Along the front of a washing robot's brush head, a splash flap, a spray pipe, two sensors and the edge of a plastic hood all need something to be screwed to.
- It spans 1,108 mm between two end plates. Each plate has two 4.5 mm holes, 8 mm above and below the datum line.
- Flap, pipe and sensors are held by M4 screws from the front, 11 mm below the datum, at 70, 168, 196, 340 and 520 mm either side of the middle.
- The hood's M4 screws also come from the front, 11 mm above the datum, at 250 and 470 mm.
- The brush turns close behind, so no nuts there.
- Bumps load it with 100 N downward, spread along it.
- Constant spray; 600 a year.

With no room for nuts, the rail itself has to hold the threads. I take flat 6061 bar, 8 × 30 mm, sawn to 1,108 mm. Its 8 mm gives an M4 screw two diameters of thread. Its 30 mm height holds both screw rows, 22 mm apart, with 4 mm from each row to the edge.

The fourteen M4 holes go right through and are drilled and tapped in one jig. Each end has two more M4 threads, 11 mm deep, which leave 2 mm of metal on either side. That is tight, but at 50 N an end the screws carry little.

Standing on edge, the bar is stiff against its load: 100 N spread over the span makes 14 N m, or about 12 MPa. A folded sheet would be lighter but too thin to tap. It is anodised against the spray.

CAD program (OpenSCAD, mm):

```openscad
// Front rail.

$fn = 96;

SIDES = [1, -1];  // right, left
PITCH = 0.7;  // M4, ISO metric coarse
HOOD_SCREW_X = [-470, -250, 250, 470];
HOOD_SCREW_Z = 92;
BEAM_HALF = 554;
RAIL = [8, 30];
RAIL_Z = 81;
RAIL_ENDS = [73, 89];
CLAMP_Z = 70;
CLIP_X = [-520, -340, -70, 70, 340, 520];
SENSOR_X = [-182, 182];
BRACKET_SCREW = 14;
CLAMP_X = concat(CLIP_X, [for (x = SENSOR_X, i = SIDES) x + i * BRACKET_SCREW]);
eps = 0.5;

// Tapped hole from the origin up along +z: thread, core drill and drill point
module tapped(size, length, depth) {
    d = size - PITCH;
    rotate_extrude()
        polygon([
            [0, -eps],
            [size / 2, -eps],
            [size / 2, length],
            [d / 2, length],
            [d / 2, depth - 0.3 * d],
            [0, depth]
        ]);
}

module face_holes(xs, z) {
    for (x = xs)
        translate([x, -RAIL[0] / 2, z - RAIL_Z])
            rotate([-90, 0, 0])
                tapped(4, RAIL[0] + 2, RAIL[0] + 4);
}

module end_holes() {
    for (i = SIDES, z = RAIL_ENDS)
        translate([i * BEAM_HALF, 0, z - RAIL_Z])
            rotate([0, -90 * i, 0])
                tapped(4, 11, 11 + 3 * PITCH);
}

difference() {
    cube([2 * BEAM_HALF, RAIL[0], RAIL[1]], center = true);
    end_holes();
    face_holes(CLAMP_X, CLAMP_Z);
    face_holes(HOOD_SCREW_X, HOOD_SCREW_Z);
}
```
